- Presses a rocking flint holder toward two spark wheels, very lightly.
- It sits round the holder's pin, 2.4 mm in diameter, in a gap 2.8 mm wide along the pin.
- From the pin's axis, x toward the tail and y up: it bears on the holder's edge at (−1.2, 2.8), and on a fixed peg, 2.6 mm in diameter, at (2.2, 2.8).
- Torque with new flints: 0.8 N mm.
- As the flints wear, the holder turns 17° further. The torque may fall by a fifth at most.
- The holder can also be lifted back by 22.5°, and nothing may bind on the pin.
- Dry, indoors. 50,000 a year.

A torque that hardly changes over 17° calls for a soft spring wound far. I coil 0.2 mm stainless spring wire in about 5.1 turns, 3.1 mm in mean diameter, and fit it 155° tighter than it was made, which brings it to about 5.6 turns. The program draws it as fitted: a spring coiled to that shape would not press at all. Wear then takes 17 / 155 = 11 % of the torque. The wire bears 32 × 0.8 / (π × 0.2³) = 1,020 MPa, which suits hard-drawn wire.

Winding shrinks the coil. Fitted, at a mean diameter of 2.9 mm, it is 2.7 mm inside, so it still clears the pin with the holder lifted right back.

The pitch is 0.3 mm, so the turns don't touch and rub. The coil is about 1.9 mm long and has room in the gap. Its two straight legs, 3.3 and 2.6 mm, leave the coil where they just touch the holder's edge and the peg.

CAD program (CadQuery, mm):

```python
"""Flint spring."""

import math
import cadquery as cq

TIGHT = 0.04  # the holder's curl is this much tighter than its pin
HOLDER_AT = cq.Vector(82.3, 2.8)
PEG_AT = cq.Vector(84.5, 5.6)
HOLDER_PIN = (2.4, 16.6)
GAP_H = 2.8
CURL_R = (HOLDER_PIN[0] - TIGHT) / 2
COIL_WIRE = 0.2
COIL_R = 1.45
COIL_PITCH = 0.3
COIL_TURNS = 6
COIL_LEGS = (3.3, 2.6)
PEG_D = 2.6


def bearing(point):
    return math.degrees(math.atan2(point.y, point.x))


GAP_EDGE = cq.Vector(-CURL_R, GAP_H)
TO_PEG = PEG_AT - HOLDER_AT
COIL_FROM = bearing(GAP_EDGE) + math.degrees(math.acos((COIL_R + COIL_WIRE / 2) / GAP_EDGE.Length))
COIL_TO = bearing(TO_PEG) - math.degrees(math.acos((COIL_R + (COIL_WIRE + PEG_D) / 2) / TO_PEG.Length))
COIL_ANGLE = 360 * COIL_TURNS + COIL_TO - COIL_FROM
COIL_L = COIL_PITCH * COIL_ANGLE / 360

# A torsion spring between the holder's back and the peg, drawn as fitted: 155° tighter than it is made
helix = cq.Wire.makeHelix(COIL_PITCH, COIL_L, COIL_R, center=cq.Vector(0, 0, -COIL_L / 2))
coil = helix.rotate(cq.Vector(0, 0, 0), cq.Vector(0, 0, 1), COIL_FROM).Edges()[0]
start = coil.positionAt(0) - coil.tangentAt(0) * COIL_LEGS[0]
end = coil.positionAt(1) + coil.tangentAt(1) * COIL_LEGS[1]
wire = cq.Wire.assembleEdges(
    [
        cq.Edge.makeLine(start, coil.positionAt(0)),
        coil,
        cq.Edge.makeLine(coil.positionAt(1), end),
    ]
)
spring = (
    cq.Workplane(cq.Plane(origin=start, normal=coil.tangentAt(0)))
    .circle(COIL_WIRE / 2)
    .sweep(wire, transition="transformed")
)

result = spring
```
